A colour sensor looks at the floor from a few millimetres above it. Three white lamps on its circuit board light the floor round a central colour chip. We need the clear piece that lets their light out and keeps dust and fingers from the board.

Heights count from the board's lamp side; everything is centred on the chip. The board is 20.6 mm square. The housing's front wall lies from 3.9 to 5.1 mm and has a round opening of 16 mm. A black hood round the chip is 7 mm in diameter up to 3.9 mm, then 5.8 mm up to the front at 5.1 mm. It stands loose on the board and has to be held there.

The front should be flush, as the robot slides over mats. There's no load beyond a pressing finger. Output: 200,000 a year.

Polycarbonate is clear and tough against a pressing finger, and it moulds well in thin walls. The piece is a stepped ring that is trapped between board and housing, so it needs neither glue nor screws.

Its window is a disc of 15.8 mm that fills the housing's opening with 0.1 mm all round. It is 1.2 mm thick, as the front wall is, so it ends flush.

Behind the opening a flange widens to 20 mm and keeps the window from being pulled out. A skirt 1.1 mm thick runs from the flange down to the board and takes a finger's push. Within the skirt the ring is hollow, which leaves room for the lamps.

The middle has a 5.9 mm hole for the hood's nose. The hood's 7 mm shoulder can't pass it, so the ring also holds the hood on the board. The gate is on the skirt, where its mark doesn't disturb the light.

The part in FreeCAD (millimetres):

```python
"""Sensor lens. The clear ring that the lamps shine through.

z runs toward the front; the board's lamp side, from which the brief counts heights, lies at z = 18.8.
"""

import math
import FreeCAD as App
import Part
from FreeCAD import Vector

PITCH = 8
CELL = PITCH / 2
PLAY = 0.1  # the gap round the window, the play across the hood's nose, and how far the front stays short of z = 24
DRAFT = 0.6
LEAN = math.tan(math.radians(DRAFT))
WALL = 1.2
SMALL_BOARD_T = 0.8
SENSOR_TOP = 24 - PLAY
SENSOR_WINDOW_D = 16
LENS_D = 20
LENS_WALL = 1.1
SENSOR_BOARD_Z = 18
HOOD_NOSE_D = 5.8


def turned(*profile):
    """The solid that a closed line of (radius, z) makes about Z."""
    points = [Vector(radius, 0, z) for radius, z in profile]
    face = Part.Face(Part.makePolygon(points + points[:1]))
    return face.revolve(Vector(0, 0, 0), Vector(0, 0, 1), 360)


foot, ledge, r = SENSOR_BOARD_Z + SMALL_BOARD_T, SENSOR_TOP - WALL, LENS_D / 2
window, hole, lean = SENSOR_WINDOW_D / 2 - PLAY, (HOOD_NOSE_D + PLAY) / 2, LEAN * CELL
lens = turned((r, foot), (r - lean, ledge), (window, ledge), (window, SENSOR_TOP), (hole, SENSOR_TOP), (hole, ledge),
              (window - LENS_WALL, ledge), (window - LENS_WALL, ledge - LENS_WALL),
              (r - LENS_WALL - lean, ledge - LENS_WALL), (r - LENS_WALL, foot))

result = lens
Part.show(result)
```
